Castings travel through a marking station on a carrier that rests on two tracks. Origin: the carrier's middle; y points away from the marking head.

- Tracks run along y, centred at x ±164. Each is 101.6 mm wide with a groove 63.5 mm wide in its top, where the line's belt runs.
- The casting weighs 9 kg and covers x -206 to 233 and y -254 to -2. It has two locating holes, 10.05 mm wide and 16 mm deep, at (157, -78.3) and (-13, -148.3).
- In the station two 12 mm pins rise from below at x ±86, y 114, and reach 12 mm above the tracks. One is round, the other relieved so that it bears along y only.
- The marking pin pushes the casting with 50 N along y.

A flat plate is enough. I saw it from a 25 mm strip of 6061, 410 x 508 mm. At that width it covers each track's groove and lies on the lands at both sides of it.

Strength does not set the thickness: 9 kg in the middle of the 226 mm between the tracks bends it by less than 0.001 mm. The holes do. The casting's 10 mm dowels are pressed 16 mm deep and stand 14 mm out, 2 mm short of the bottom of the casting's holes. From below, the locating pins enter blind holes 15 mm deep, so they never touch the end, and 10 mm of metal stays above them.

These holes are reamed to 12.05 mm. Together with the relieved pin that gives a repeatable place without jamming, and the 50 N passes straight into the pins. All four holes are reamed in one jig, because they place the casting before the marking head. Paint finishes it.

The part in OpenSCAD (millimetres):

```openscad
// Pallet.

$fn = 96;

eps = 0.01;

LEAD_IN = 0.4;
DOWEL_GRIP = 0.02;

BASE_W = 114;
Z_MIDDLE = -210;
FLANGE_T = 12.7;
PAD_Z = 8;
PAD_T = 2;
PISTON_L = 21;
STYLUS_SUNK = 14;
STYLUS_L = 90;
PIN_GAP = 3;
PISTON_Z = PAD_Z + PAD_T;
SPRING_Z = PISTON_Z + PISTON_L;
PIN_TIP = SPRING_Z - STYLUS_SUNK + STYLUS_L;
PLATE_T = 25;
TRACK_X = [372, 700];
PALLET_W = 410;
PALLET_L = 508;
PALLET_Y = 186;
CASTING_X = 693;
CASTING_FACE = -38;
CASTING_Y = Z_MIDDLE + BASE_W / 2 + FLANGE_T + PIN_TIP + PIN_GAP - CASTING_FACE;
PALLET_X = (TRACK_X[0] + TRACK_X[1]) / 2;
CASTING_PINS = [[0, 100], [-170, 30]];
// two shot pins hold the pallet against the strokes
LOCATOR_X = 86;
LOCATOR_Y = 300;
LOCATOR_PIN = 12;
LOCATOR_REACH = 12;

// Hole down from z = 0, with a lead-in at its mouth.
module reamed(d, depth) {
    rotate_extrude()
        polygon([
            [0, -depth],
            [d / 2, -depth],
            [d / 2, -LEAD_IN],
            [d / 2 + LEAD_IN, 0],
            [d / 2 + LEAD_IN, eps],
            [0, eps]
        ]);
}

// Reamed under size, so that the dowel stays in this piece.
module pressed(d, depth) {
    reamed(d - DOWEL_GRIP, depth);
}

module pallet_holes() {
    translate([CASTING_X - PALLET_X, CASTING_Y - PALLET_Y, PLATE_T])
        for (p = CASTING_PINS)
            translate(p) pressed(10, 16);

    for (x = [-LOCATOR_X, LOCATOR_X])
        translate([x, LOCATOR_Y - PALLET_Y, 0])
            mirror([0, 0, 1])
                reamed(LOCATOR_PIN + 0.05, LOCATOR_REACH + 3);
}

module pallet() {
    difference() {
        translate([-PALLET_W / 2, -PALLET_L / 2, 0])
            cube([PALLET_W, PALLET_L, PLATE_T]);
        pallet_holes();
    }
}

pallet();
```
